Paint leaves a robot's hopper through this part and enters a ball valve below. Heights are from the underside of the hopper's floor.

- The floor is 1.5 mm stainless sheet with a 40.2 mm hole in a flat strip 90 mm wide.
- The valve, stainless too, has a socket 32.2 mm across and 14 mm deep, whose bottom is 24 mm down. Outside, the socket is 40 mm across. Its bore is 25 mm.
- A loose strainer, 33.8 mm across with a 26 mm opening, stands in the outlet with its foot 3 mm down, and lifts out from above.
- No paint may stay behind round the hole.
- The valve weighs 1.3 kg and is worked by hand.
- Latex paint, putty and daily flushing with water.
- Quantity: 100 a year.

Everything here is concentric, so the outlet is turned from 304 bar, which welds to the hopper's floor and the valve alike.

A 40 mm pilot, 1.5 mm high, fills the hole but for 0.1 mm all round and ends flush with the floor's upper face, so no rim holds paint back. That seam must be welded from above and dressed flush, or paint stays in it; if the weld draws the strainer's recess in, the recess is cleaned out to 34 mm again. Below the floor a 48 mm flange, 9.5 mm thick, gives the weld a seat and spreads the pull of the hand lever into the thin sheet.

The lower end is a 32 mm spigot that goes to the bottom of the valve's socket. Its bore is 25 mm like the valve's, so there is no step in the flow, and the wall is 3.5 mm.

The weld to the valve sets the flange's thickness. The socket's mouth is 10 mm down, so a flange of 8 mm would leave a slot of 2 mm where the fillet should go. At 9.5 mm the gap is 0.5 mm, and a 3 mm fillet across it joins the flange's underside, which stands out 4 mm all round, to the outside of the socket.

At the top a recess of 34 mm, 3 mm below the floor's underside, leaves a 4.5 mm ledge. The strainer stands on it and needs no fixing.

CAD program (CadQuery, mm):

```python
"""Hopper outlet."""

import cadquery as cq

SHEET = 1.5  # the hopper's floor
OUTLET_L = 24

# corners (radius, z), with the chamfers drawn in
profile = [
    (12.5, -OUTLET_L + 0.5),
    (12.5 + 0.5, -OUTLET_L),
    (16 - 1, -OUTLET_L),
    (16, -OUTLET_L + 1),
    (16, -9.5),
    (24 - 0.5, -9.5),
    (24, -9.5 + 0.5),
    (24, 0),
    (20, 0),
    (20, SHEET),
    (17, SHEET),
    (17, -3),
    (12.5, -3),
]

# for a 32 mm socket-weld end, whose outside is welded to the flange
result = cq.Workplane("XZ").polyline(profile).close().revolve(360, (0, 0), (0, 1))
```
